The robot pulls itself along on two small wheels, and you are designing their body without the tyre. Distances run outward from the swivel axis. The axle's end is a knurled steel seat, 2.0 mm across, from a shoulder at 9.2 mm to its tip at 14.2 mm. The side of the turret is at 9.0 mm. The tyre is a soft ring, 18 mm outside and 4.4 mm wide, centred at 12.0 mm. Unstretched it is 13.68 mm inside, with a groove round its middle, 0.5 mm deep, 1.4 mm wide at the mouth and 0.8 mm at the floor. Each wheel bears 0.55 N, and a jam can put 46 mN m through one hub. It must run true and never creep on the axle. The same part serves left and right; 400,000 a year.

Grip on the axle comes first, so the hub uses the whole seat, 5.0 mm long. It sticks out 2.8 mm inboard of the tyre's middle to reach the shoulder, which sets the wheel's place and keeps it 0.2 mm off the turret. The bore is 1.98 mm. That light press keeps stress in the 4.6 mm hub low, and the knurl transmits the jam torque.

The rim is 14.0 mm across, which stretches the tyre by about 2%. A bead 0.5 mm high fills the tyre's groove and stops it from walking off sideways when the wheel scrubs.

I mould it in acetal, stiff and tough enough for a pressed hub. Hub, web and rim are all 1.2 to 1.3 mm thick, so it cools evenly and stays round. The mould parts at the bead, the largest diameter, and needs no slides.

CAD program (CadQuery, mm):

```python
"""Drive wheel. The origin is on the axle at the tyre's middle, 12.0 from the swivel axis, and z points outward.
The bead round the rim keeps the tyre on."""

import cadquery as cq

SHAFT_D = 2.0
PRESS = 0.02
TIGHT = SHAFT_D - PRESS
WHEEL_W = 4.4
WHEEL_X = 12.0
WHEEL_HUB_D = 14.0
TURRET_W = 18.0
WHEEL_SEAT_X = TURRET_W / 2 + 0.2

r, half, hub = WHEEL_HUB_D / 2, WHEEL_W / 2, WHEEL_X - WHEEL_SEAT_X
bore, lead = TIGHT / 2, 0.12

# A profile of (r, z) revolved about z, with a lead-in at the hub end of the bore.
result = (
    cq.Workplane("XZ")
    .polyline([
        (bore + lead, -hub), (2.3, -hub), (2.35, -0.6), (r - 1.25, -0.6), (r - 1.2, -half), (r, -half),
        (r, -0.7), (r + 0.5, -0.4), (r + 0.5, 0.4), (r, 0.7),
        (r, half), (r - 1.2, half), (r - 1.25, 0.6), (2.35, 0.6), (2.3, half), (bore, half),
        (bore, -hub + lead),
    ])
    .close()
    .revolve(360, (0, 0, 0), (0, 1, 0))
)
```
